One gearmotor drives two wheels through two separate chains, and this part sits on its shaft. Distances are from the gearbox face.

- Shaft: 7.98 mm, 25 mm long. Its 2 mm key stands 0.8 mm proud, from 6 to 22 mm. A 22 mm spigot ends at 2 mm.
- Chains: ISO 04C, 6.35 mm pitch, 3.2 mm inside, centred at 9.3 and 18.7 mm. Each is a loop of 52 links to a 17-tooth wheel, 117.3 mm away and 34.8 degrees below horizontal, one forward and one back.
- Far support: a ball bearing 12 x 21 x 5 mm, at 23 to 28 mm. It is in the other half of the housing, which can sit slightly off line.

Peak torque is 8 N m, and one chain may get all of it. It runs in grease. Twelve a year.

A 52-link loop at 117.3 mm round 17 teeth leaves 13 teeth for this end. Both rows are cut on one piece of C45, turned and reamed, with the keyway broached and the teeth milled from each end.

The teeth are 2.8 mm thick, to enter the 3.2 mm chain. Each row is turned so that a roller seat lies on its own chain's centre line. Between the rows an 18 mm hub stays clear of the chain's plates.

At 8 N m one chain pulls 8 / 0.0133 = 600 N. The key bears on about 0.8 x 14 mm, at some 170 MPa.

A 12.01 mm journal takes the bearing. The bore is 8.04 mm, so the piece floats on the shaft by 0.06 mm and the two supports don't fight. At its corners the keyway leaves only 0.9 mm of wall under the bearing. I accept that, because the torque enters the teeth before it.

The model, in CadQuery:

```python
"""Drive sprocket. z = 0 is the near face of the first row of teeth, 7.9 from the gearbox face; +z points away from the gearbox and +y up.
Sizes named ..._W count from a plane 158 behind the gearbox face."""

import math
import cadquery as cq

TYRE_R = 90
ROCKER_Z, PIVOT_DROP = 187, 75
PIVOT_Z = ROCKER_Z - PIVOT_DROP
AXLE_X, AXLE_Y, MOTOR_Y = 96.3, TYRE_R - PIVOT_Z, 45  # leaves a new chain 0.2 of slack
LEG_ANGLE = math.degrees(math.atan2(MOTOR_Y - AXLE_Y, AXLE_X))
SLIP = 0.04
TIGHT = 0.01
LEAD_IN = 0.5
CASE_ALL = 30
MOTOR_SHAFT = (8, 25)
MOTOR_KEY = (2, 5)
DRIVE_BEARING = (12, 21, 5)
DRIVE_BEARING_W = 181
CHAIN_PITCH = 6.35
DRIVE_TEETH = 13
AXLE_TEETH = 17
TOOTH_T = 2.8
TOOTH_H = 1.5
SEAT_R = 1.7
SPROCKET_HUB_D = 18
PITCH_R = {teeth: CHAIN_PITCH / 2 / math.sin(math.pi / teeth) for teeth in (DRIVE_TEETH, AXLE_TEETH)}
TIP_D = {teeth: round(2 * (r + TOOTH_H), 1) for teeth, r in PITCH_R.items()}
CHAIN_W = {1: 167.3, -1: 176.7}  # one plane for each leg
SPROCKET_W, SPROCKET_L = CHAIN_W[1] - TOOTH_T / 2, CHAIN_W[-1] - CHAIN_W[1] + TOOTH_T
NOSE_L, SHOULDER_D = 5.6, 14.5


def polar(r, angle, centre=(0, 0)):
    return (centre[0] + r * math.cos(math.radians(angle)), centre[1] + r * math.sin(math.radians(angle)))


def broken(points):
    """A turned profile (r, z) in which a third number chamfers that corner."""
    out = []
    for k, (r, z, *size) in enumerate(points):
        for r1, z1, *_ in (points[k - 1], points[(k + 1) % len(points)]) if size else ():
            f = size[0] / math.hypot(r1 - r, z1 - z)
            out.append((r + (r1 - r) * f, z + (z1 - z) * f))
        out += [] if size else [(r, z)]
    return out


def drive_sprocket_profile():
    """Its journal is m5. It floats on the motor's keyed shaft by more than the case's two halves can stand apart."""
    bore, journal, tip, hub, seat = (MOTOR_SHAFT[0] + SLIP) / 2, (DRIVE_BEARING[0] + TIGHT) / 2, TIP_D[DRIVE_TEETH] / 2, SPROCKET_HUB_D / 2, DRIVE_BEARING_W - SPROCKET_W
    end = seat + DRIVE_BEARING[2]
    return [(bore, -NOSE_L, LEAD_IN), (SHOULDER_D / 2, -NOSE_L, 0.3), (SHOULDER_D / 2, 0), (tip, 0), (tip, TOOTH_T), (hub, TOOTH_T), (hub, SPROCKET_L - TOOTH_T), (tip, SPROCKET_L - TOOTH_T),
            (tip, SPROCKET_L), (SHOULDER_D / 2, SPROCKET_L), (SHOULDER_D / 2, seat), (journal, seat), (journal, end, 0.3), (bore, end)]


ROW_TURN = {1: 180 - LEG_ANGLE, -1: LEG_ANGLE}  # where each row of the drive sprocket has a roller seat


def gap_points(teeth):
    """One gap between two teeth, about +x: the start, middle and end of a flank, the roller seat and the other flank."""
    half, flank = 180 / teeth, CHAIN_PITCH - SEAT_R
    seat, neighbour = polar(PITCH_R[teeth], 0), polar(PITCH_R[teeth], 2 * half)
    side = [polar(flank, half - 58, neighbour), polar(flank, half - 74, neighbour), polar(flank, half - 90, neighbour)]
    return [(x, -y) for x, y in side] + [polar(SEAT_R, 180, seat)] + side[::-1]


def tooth_gaps(teeth, turn, z):
    points = gap_points(teeth)
    gap = (
        cq.Workplane("XY")
        .moveTo(*points[0])
        .threePointArc(points[1], points[2])
        .threePointArc(points[3], points[4])
        .threePointArc(points[5], points[6])
        .close()
        .extrude(TOOTH_T)
        .val()
    )
    return (
        cq.Workplane("XY", origin=(0, 0, z))
        .polarArray(0, turn, 360, teeth)
        .eachpoint(lambda loc: gap.moved(loc), True)
    )


sprocket = (
    cq.Workplane("XZ")
    .polyline(broken(drive_sprocket_profile()))
    .close()
    .revolve(360, (0, 0, 0), (0, 1, 0))
)
for leg in (1, -1):
    sprocket = sprocket.cut(tooth_gaps(DRIVE_TEETH, ROW_TURN[leg], CHAIN_W[leg] - CHAIN_W[1]))

key_width, key_reach = MOTOR_KEY
keyway = cq.Workplane("XY").box(key_reach, key_width, 2 * CASE_ALL, centered=(False, True, True))

result = sprocket.cut(keyway)
```
